Needed: the driving worm of a small wheel drive, 200,000 a year.

- Shaft: a motor's, 2 mm, with a knurl 2.04 mm over its crests for 8 mm, centred under the driven wheel's axis. The worm goes on from the free end and must not slip.
- Driven wheel: nylon, 23 straight teeth of module 0.8, 20 degrees, 20 mm over the tips. Its axis is square to the shaft and 12 mm from it. The teeth have full thickness, and the mesh needs about 0.15 mm of backlash.
- Ratio: 23 to 1.
- Room: 8.8 mm across, 10 mm towards the motor and 5 mm towards the free end, from the wheel's axis.
- Duty: up to 6,450 rpm in grease; 0.02 N m and 25 N of thrust at stall.

Free-cutting brass slides well on nylon, and bar work gives thread, bore and ends in one holding, so the thread runs true to the shaft.

The ratio asks for a single thread. The wheel's pitch diameter is 23 × 0.8 = 18.4 mm, so 12 mm centres leave 2 × 12 - 18.4 = 5.6 mm for the worm. Its thread climbs at 8.2 degrees. To match the straight teeth its lead is π × 0.8 / cos 8.2° = 2.54 mm. The thread is 0.32 mm thinner than standard: half clears its slant across the teeth, half is backlash.

The wheel's tips cross the worm's pitch line over 2 × √(10² - 9.2²) = 7.8 mm, hence a length of 8 mm. The thread's root is 3.6 mm across and leaves a 0.8 mm wall round the 2 mm bore, which is pressed onto the knurl. The end that goes on first has a 0.3 mm lead-in.

The model, in build123d:

```python
"""Worm."""

import functools
import math
from build123d import *

LEAD_IN = 0.3
PRESSURE_ANGLE = 20
WORM_MODULE = 0.8
WORM_PITCH_D = 5.6
WORM_THINNING = 0.32  # off the brass thread, not the nylon teeth: half for its slant across them and half of backlash
WORM_L = 8
WORM_BORE = 2  # pressed on the knurl of the motor shaft
LEAD_ANGLE = math.degrees(math.asin(WORM_MODULE / WORM_PITCH_D))
WORM_LEAD = math.pi * WORM_PITCH_D * math.tan(math.radians(LEAD_ANGLE))
WORM_D = WORM_PITCH_D + 2 * WORM_MODULE
WORM_ROOT_D = WORM_PITCH_D - 2.5 * WORM_MODULE
WORM_ROOT_W = WORM_LEAD / 2 + WORM_THINNING - 2.5 * WORM_MODULE * math.tan(math.radians(PRESSURE_ANGLE))


def slope(degrees):
    return math.tan(math.radians(degrees))


def rounded_polygon(corners):
    """A face through corners (x, y) or (x, y, radius)."""
    with BuildSketch() as shape:
        Polygon(*[corner[:2] for corner in corners], align=None)
        for x, y, radius in (corner for corner in corners if len(corner) == 3):
            fillet(shape.vertices().sort_by_distance((x, y, 0))[0], radius)
    return shape.sketch


def turned(corners, axis=Axis.Z):
    """A solid of revolution from corners (r, z), or from corners (x, r) about the x axis."""
    plane = Plane.XZ if axis == Axis.Z else Plane.XY
    with BuildPart() as solid:
        with BuildSketch(plane):
            add(rounded_polygon(corners))
        revolve(axis=axis)
    return solid.part


@functools.cache
def make_worm():
    half, turns = WORM_L / 2, math.ceil(WORM_L / 2 / WORM_LEAD + 0.5)
    mouth = WORM_ROOT_W / 2 + (WORM_D + 0.2 - WORM_ROOT_D) / 2 * slope(PRESSURE_ANGLE)
    with BuildPart() as groove:
        with BuildSketch(Plane.XZ):
            add(rounded_polygon([(WORM_ROOT_D / 2, -WORM_ROOT_W / 2), (WORM_D / 2 + 0.1, -mouth), (WORM_D / 2 + 0.1, mouth), (WORM_ROOT_D / 2, WORM_ROOT_W / 2)]))
        with BuildLine() as path:
            Helix(WORM_LEAD, WORM_LEAD, WORM_PITCH_D / 2)
        sweep(path=path.line, is_frenet=True)
    with BuildPart() as worm:
        add(turned([
            (WORM_BORE / 2, -half), (WORM_D / 2, -half), (WORM_D / 2, half - 0.5), (WORM_D / 2 - 0.5, half),
            (WORM_BORE / 2 + LEAD_IN, half), (WORM_BORE / 2, half - LEAD_IN),
        ]), rotation=(0, 0, 45))
        for k in range(2 * turns):
            with Locations((0, 0, (k - turns) * WORM_LEAD)):
                add(groove.part, mode=Mode.SUBTRACT)
    return worm.part


result = make_worm()
```
